- A blanking disc for an unused sensor seat in the top cover of a swivel unit. It keeps coarse chips out of the screw hole below.
- The user removes it with a pointed blade when fitting a sensor, and may put it back.
- Seat: Ø18, 4.5 mm deep, with a Ø18.8 groove in the lowest 1 mm. A Ø5.5 hole opens in the floor's centre.
- The disc must not stand above the seat's mouth.
- It carries no load, but is splashed with coolant.
- Three to a unit, 2,400 a year.

The disc has to flex past the seat's edge and spring out into the groove, and the quantity justifies a small mould. Polypropylene is tough enough to be snapped in and out.

It is a shallow cup, Ø17.9 and 4 mm high, so it lies 0.5 mm below the mouth. The top is 1 mm thick and the skirt 0.8 mm, thin enough to give. Three 30° barbs at the foot reach 0.2 mm past the Ø18 edge. Both of their flanks are ramped at about 30°, for fitting and for removal. The mould parts at the barbs' crest, so they need no slides.

A notch 3 mm wide and 1.6 mm deep runs down one side, between two barbs, and lets a blade get under the top. It is open right through, so fine chips and coolant can still pass. For release, the skirt tapers slightly on its outside above the parting line and on its inside toward the open end.

The model, in build123d:

```python
"""Sensor seat disc."""

import math
from build123d import *

BARBS, BARB_ARC, BARB_CREST = 3, 30, 0.25  # count, degrees, height of the crest
BARB_GRIP, BARB_RAMP = 0.2, 30  # the disc goes in and out with 30 to 40 N
EASE = 0.3
SENSOR_D = 18
SENSOR_GROOVE_W = 1
SEAT_DISC_D, SEAT_DISC_H = 17.9, 4
SEAT_DISC_TOP, SEAT_DISC_WALL = 1, 0.8
PICK_W, PICK_DEPTH = 3, 1.6  # a notch for a blade, on -y


def half_section(*points):
    """A turned piece's half section from (diameter, z) corners; a third number chamfers that corner."""
    with BuildSketch(Plane.XZ) as section:
        Polygon(*[(d / 2, z) for d, z in chamfered(points)], align=None)
    return section.sketch


def chamfered(points):
    """(diameter, z) corners, with each chamfer worked out as two corners."""
    out = []
    for k, (d, z, *size) in enumerate(points):
        if not size:
            out.append((d, z))
            continue
        for other in (points[k - 1], points[(k + 1) % len(points)]):
            run = math.hypot((other[0] - d) / 2, other[1] - z)
            out.append((d + (other[0] - d) * size[0] / run, z + (other[1] - z) * size[0] / run))
    return out


BARB_RUN = BARB_GRIP / math.tan(math.radians(BARB_RAMP))


def barbs(wall_d, mate_d, groove_w):
    """Short barbs on a round wall, one of them on +y. Each is ramped both ways, and its upper ramp bears on the edge of the mate's groove."""
    crest_d, crest_z = mate_d + math.copysign(2 * BARB_GRIP, mate_d - wall_d), groove_w - BARB_RUN
    end_z = groove_w + abs(mate_d - wall_d) / 2 / math.tan(math.radians(BARB_RAMP))
    with BuildPart() as tooth:
        revolve(half_section((wall_d, 0), (crest_d, crest_z - BARB_CREST), (crest_d, crest_z), (wall_d, end_z)), Axis.Z, BARB_ARC)
    with BuildPart() as teeth:
        with PolarLocations(0, BARBS, 90 - BARB_ARC / 2):
            add(tooth.part)
    return teeth.part


floor, inside = SEAT_DISC_H - SEAT_DISC_TOP, SEAT_DISC_D - 2 * SEAT_DISC_WALL
with BuildPart() as disc:
    revolve(half_section((0, floor), (inside, floor, EASE), (inside + 0.1, 0), (SEAT_DISC_D, 0), (SEAT_DISC_D, SENSOR_GROOVE_W + BARB_RUN), (SEAT_DISC_D - 0.1, SEAT_DISC_H), (0, SEAT_DISC_H)), Axis.Z)
    add(barbs(SEAT_DISC_D, SENSOR_D, SENSOR_GROOVE_W))
    with BuildSketch(Plane.XY.offset(SEAT_DISC_H)):
        with Locations((0, -SEAT_DISC_D / 2)):
            Rectangle(PICK_W, 2 * PICK_DEPTH)
    extrude(amount=-SEAT_DISC_H, taper=1, mode=Mode.SUBTRACT)

result = disc.part
```
